- Stands between a crawler's body wall and the sheet cover beside it, and stops the cover denting when the machine leans on a culvert wall.
- Datum: the body wall's outer face, heights from the ground.
- The cover is 3 mm sheet. Its inner face is upright, 75 mm out, from height 318 to about 431. There it bends (4 mm inside radius) and slopes back at 45 degrees to meet the wall near height 506, where it is seam-welded.
- The body wall bends into its floor at the bottom with an 11 mm outside radius, starting from height 318.
- At the two front places a 10 mm upright plate, centred 33 mm out and 306 to 450 high, butts against the front face and is welded on.
- Load: 2.3 kN inward, half the machine's weight.
- Four per machine, 240 a year. Wet, painted.

The cover's section gives the outline, so a flat laser-cut plate does the job; S235 is enough. At 2.3 kN over 6 mm × 110 mm of upright edge the pressure is 3.5 MPa. I use 6 mm, twice the cover's thickness, so the rib doesn't act as a knife behind the sheet and has an edge to weld to. At 33 mm out it stands from 326 to 473 high, and so backs the upright plate right to its top.

The free choices are at the corners. The lower edge starts at height 330 on the wall, just above the floor bend, and falls to 320 at the cover. The outer corner has a 5 mm radius to clear the inside of the sheet's bend. The top corner is cut back, 14 mm down the wall and 6 mm out from it, so the rib stays off the cover's seam weld.

The model, in CadQuery:

```python
"""Cover rib."""

import math
import cadquery as cq

BODY_W = 444
FLOOR_Z = 318
WALL_Y = BODY_W / 2
COVER_Y = 300
COVER_T = 3
CREASE_Z = 432
SHOULDER_Z = CREASE_Z + COVER_Y - WALL_Y
RIB_T = 6

out, top = COVER_Y - COVER_T - WALL_Y, SHOULDER_Z - COVER_T * math.sqrt(2)

result = (
    cq.Workplane("XY")
    .polyline([(0, FLOOR_Z + 12), (out, FLOOR_Z + 2), (out, top - out), (6, top - 6), (0, top - 14)])
    .close()
    .extrude(RIB_T / 2, both=True)
    .edges(cq.selectors.NearestToPointSelector((out, top - out, 0)))
    .fillet(COVER_T + 2)
)
```
